- Insulates the copper wires from the steel in one slot of a motor's stator.
- Slot, measured outward from the motor's axis: it starts at 60.7, 7.9 wide, behind the tooth tips. Its flanks open by 7.5° each and run into a round end of radius 5.53 centred at 73. The stack is 200 long.
- A separate insulating cap closes the slot's mouth. Its legs reach 4.5 into the slot, inside this piece, and must overlap it by about 4.
- The winding is fed from a link of up to 750 V and may reach 150 °C. Resin fixes everything after winding.
- Wires are laid in by hand and drag over the ends.
- 72,000 a year.

A polyester laminate of class 155, 0.35 thick, insulates without taking much of the slot from the copper. Each piece is a plain strip, cut on a steel rule and folded hot over a form, so the tool is cheap and the wall has no seam.

The fold follows the slot's round end and both flanks with 0.02 of play, so the film backs onto steel when the wires press on it. It stays open toward the mouth, where the wires enter. Its edges stop at 60.8, just behind the tooth tips, which leaves nearly the full length of the cap's legs for the overlap.

The strip is 208 long, so 4 stands out at each end of the stack. That gives distance along the surface between wire and steel, and keeps the wires off the stack's sharp edge.

CAD program (FreeCAD, mm):

```python
"""Slot liner. z = 0 is the stack's rear face; it lies in the slot along +x."""

import math
import FreeCAD as App
import Part
from FreeCAD import Vector

STACK_L = 200
SLOTS = 24
TOOTH_W = 8
SLOT_START, SLOT_CENTRE = 60.7, 73  # from the axis to the shoulder behind the tooth tips and to the round end's centre
SLOT_PITCH = 360 / SLOTS
SLOT_R = SLOT_CENTRE * math.sin(math.radians(SLOT_PITCH / 2)) - TOOTH_W / 2
LINER_T, LINER_PLAY, LINER_OUT = 0.35, 0.02, 4
LINER_START = SLOT_START + 0.1


def polar(radius, angle):
    return radius * math.cos(math.radians(angle)), radius * math.sin(math.radians(angle))


def rise(length, angle):
    return length * math.tan(math.radians(angle))


def slot_flank(x, inset, lean=SLOT_PITCH / 2):
    """Half the slot's width at x from the axis; at half the slot pitch of lean the teeth have parallel sides."""
    return (SLOT_R - inset) / math.cos(math.radians(lean)) - rise(SLOT_CENTRE - x, lean)


def slot_outline(start, inset=0.0, lean=SLOT_PITCH / 2):
    """A pear-shaped slot along +x, from start to its round end, less inset all round."""
    radius, half = SLOT_R - inset, slot_flank(start, inset, lean)
    x, y = polar(radius, 90 + lean)
    top, bottom = Vector(SLOT_CENTRE + x, y, 0), Vector(SLOT_CENTRE + x, -y, 0)
    sides = Part.makePolygon([top, Vector(start, half, 0), Vector(start, -half, 0), bottom])
    end = Part.Arc(bottom, Vector(SLOT_CENTRE + radius, 0, 0), top).toShape()
    return Part.Face(Part.Wire(sides.Edges + [end]))


outside, inside = slot_outline(LINER_START, LINER_PLAY), slot_outline(LINER_START - 1, LINER_PLAY + LINER_T)
length = Vector(0, 0, STACK_L + 2 * LINER_OUT)
liner = outside.extrude(length).cut(inside.extrude(length))

result = liner.translated(Vector(0, 0, -LINER_OUT))
Part.show(result)
```
